Behind a dartboard's 20 mm sisal bed goes a stiff disc, which holds the board together and hangs it up. Work from the board's centre and the bed's rear face.

- A steel band, 451 mm inside, surrounds bed and disc and ends 18 mm behind the bed. It is fixed by 1.6 x 20 nails driven inward.
- The bed is glued on the front. Staples come through it and reach 7.8 mm into the disc, mostly on circles of 101.6 and 164.6 mm radius.
- One 6 x 20 wood screw at the centre carries the whole board, 5 kg; 14.7 mm of it is in the disc.
- Three rubber feet, 20 mm across, steady the board against a flat panel. Their 4.2 x 16 screws enter 13.2 mm. The panel is clear between 40 and 210 mm from the centre.

6,000 a year, dry rooms.

MDF has no grain, so the nails hold alike all round its edge, and a router cuts the disc from 18 mm sheet, which is just the depth left in the band. It stays unpainted because it is hidden.

The diameter is 450.2 mm. That leaves 0.8 mm of play, so the disc drops into the band without fitting. The play is small for MDF: 0.2 % of swelling would use it up, so the discs must be kept dry.

The feet sit on a 150 mm radius, wide enough to stop rocking. This also keeps their screws between the two staple circles. In line they would collide, since 13.2 + 7.8 mm is more than 18 mm. Their pilots are 3 mm across and 14.5 mm deep.

The centre pilot is 4 mm across and goes right through, so the 6 mm screw can be set for depth without bottoming. The edge has no pilots; the nails are driven straight in.

The model, in OpenSCAD:

```openscad
// Backing. z = 0 is the bed's front (playing) face, so the bed's rear face is at z = -20; +z points to the player.

$fn = 96;

BED_D = 451;
BED_T = 20;
BACKING_T = 18;
BACKING_PLAY = 0.8;
BOARD_T = BED_T + BACKING_T;
BACKING_D = BED_D - BACKING_PLAY;
BUMPER_R = 150;
CENTRE_SCREW = [6, 20, 4];
BUMPER_SCREW = [4.2, 16, 3];
PILOT_DEEP = 14.5;

eps = 0.01;

module backing() {
    translate([0, 0, -BOARD_T])
        difference() {
            cylinder(d = BACKING_D, h = BACKING_T, $fn = 360);

            translate([0, 0, -eps])
                cylinder(d = CENTRE_SCREW[2], h = BACKING_T + 2 * eps);

            for (a = [90, 210, 330])
                rotate(a)
                    translate([BUMPER_R, 0, -eps])
                        cylinder(d = BUMPER_SCREW[2], h = PILOT_DEEP + eps);
        }
}

backing();
```
